A toy robot has one large eye: a plain dark disc within a raised rim on the front of its head. This part is the disc.

- It goes into a round seat in the rim, from the front. The seat is 21.74 mm across and 2.2 mm deep from the rim's front edge.
- The seat's floor is a ledge 1.6 mm wide. Behind it the rim is open, 18.5 mm across.
- Its face must be free of marks, and lie below the rim, which takes the knocks when the robot falls.
- It stays in for good and carries no load beyond handling.
- Indoor use; 5,000 a year.

Only the face is seen, so everything that leaves a mark goes to the back. The disc is moulded in dark ABS and fed in the middle of its back, where the stub of the feed stands in the rim's open hole and not on the ledge.

At 21.5 mm across it leaves 0.12 mm all round for glue. A thickness of 1.5 mm puts the face 0.7 mm below the rim's edge. The rear edge has a 0.3 mm chamfer, which leads the disc into its seat; the front edge stays sharp, so that the joint looks tight.

The part in CadQuery (millimetres):

```python
"""Eye disc."""

import cadquery as cq

LEAD_IN = 0.3
DISC_D = 21.5
DISC_T = 1.5

result = (
    cq.Workplane("XY")
    .circle(DISC_D / 2)
    .extrude(DISC_T)
    .faces("<Z")
    .edges()
    .chamfer(LEAD_IN)
)
```
